In a bin for picture books, this wall separates the first row from the second. Books in front lean back on it, and it stops the feet of those behind.

Measure from the floor's upper face, at mid-width, on the wall's centre line.

- Floor: 8 mm holes, 11 deep, at x = ±160.
- Sides: inner faces at x = ±260, with 8 mm holes, 11 deep, 27 and 123 mm up. Their sloping top edge crosses the centre line at 159 mm, and the wall must stay below it.
- Dowels: 8 × 30.
- The wall in front has its rear face 86.5 mm away and is 112 high. The wall behind has its front face 86.5 mm away and is 182 high. Each row needs 70 mm clear.
- A thin A5 book (210 tall), slumped in the second row, must show 40 mm above this wall.
- A child may press down on the top with 300 N.
- Top edges rounded to at least 2 mm; wiped with a damp cloth.
- Quantity: 300 a year.

I set the top at 147 mm, halfway between the neighbours at 112 and 182, so the rows rise evenly. An A5 book slumped against the wall behind reaches about 192 mm, and so shows 45.

The material is 15 mm beech multiplex, routed to 520 × 147 mm and lacquered. This thickness leaves 79 mm clear in both rows, and 3.5 mm of wood on each side of an 8 mm dowel.

The lower edge stays square, to stand on the floor and take glue along its whole length. A child's weight then goes straight down. Only the two top edges are rounded, to 3 mm.

Two holes in each end keep the wall from twisting, and two in the foot place it before the sides go on. All six are 22 mm deep: 19 for the dowel and 3 for glue.

The part in OpenSCAD (millimetres):

```openscad
// Low divider. Its square lower edge is dowelled and glued to the floor.
//
// Drawn lying on its rear face: y runs up from the floor's upper face, and z runs forward from the wall's rear face.

$fn = 96;

WIDTH = 550;
PLY = 15;                               // beech multiplex, within 0.5
EDGE_R = 3;
FRONT_H = 127;
STEP = 35;                              // each cross panel is one step higher than the last
LOW = 1;
SPAN = WIDTH - 2 * PLY;
GRID = 32;
DOWEL_HOLE = 8;
EDGE_DEPTH = 22;
FIRST_DOWEL = 42;                       // above the floor's underside, which is PLY below its upper face
FOOT_DOWELS = [-5 * GRID, 5 * GRID];    // along a divider's lower edge
eps = 0.01;

function row_height(row) = FRONT_H + row * STEP;

// Heights of a cross panel's two dowels above the floor's underside.
function row_dowels(row) = [FIRST_DOWEL, FIRST_DOWEL + (2 + row) * GRID];

module dowel_hole() {
    translate([0, 0, -eps])
        cylinder(d = DOWEL_HOLE, h = EDGE_DEPTH + eps);
}

// Dowel holes in the left end of a panel.
module end_holes(heights) {
    for (y = heights)
        translate([-SPAN / 2, y, PLY / 2])
            rotate([0, 90, 0])
                dowel_hole();
}

module foot_holes() {
    for (x = FOOT_DOWELS)
        translate([x, 0, PLY / 2])
            rotate([-90, 0, 0])
                dowel_hole();
}

// Cross-section of a panel, with its upper edge rounded.
module profile(height) {
    hull() {
        square([height - EDGE_R, PLY]);
        for (z = [EDGE_R, PLY - EDGE_R])
            translate([height - EDGE_R, z])
                circle(r = EDGE_R);
    }
}

module divider(row) {
    heights = [for (z = row_dowels(row)) z - PLY];

    difference() {
        translate([-SPAN / 2, 0, 0])
            rotate([90, 0, 90])
                linear_extrude(height = SPAN)
                    profile(row_height(row) - PLY);
        end_holes(heights);
        mirror([1, 0, 0])
            end_holes(heights);
        foot_holes();
    }
}

divider(LOW);
```
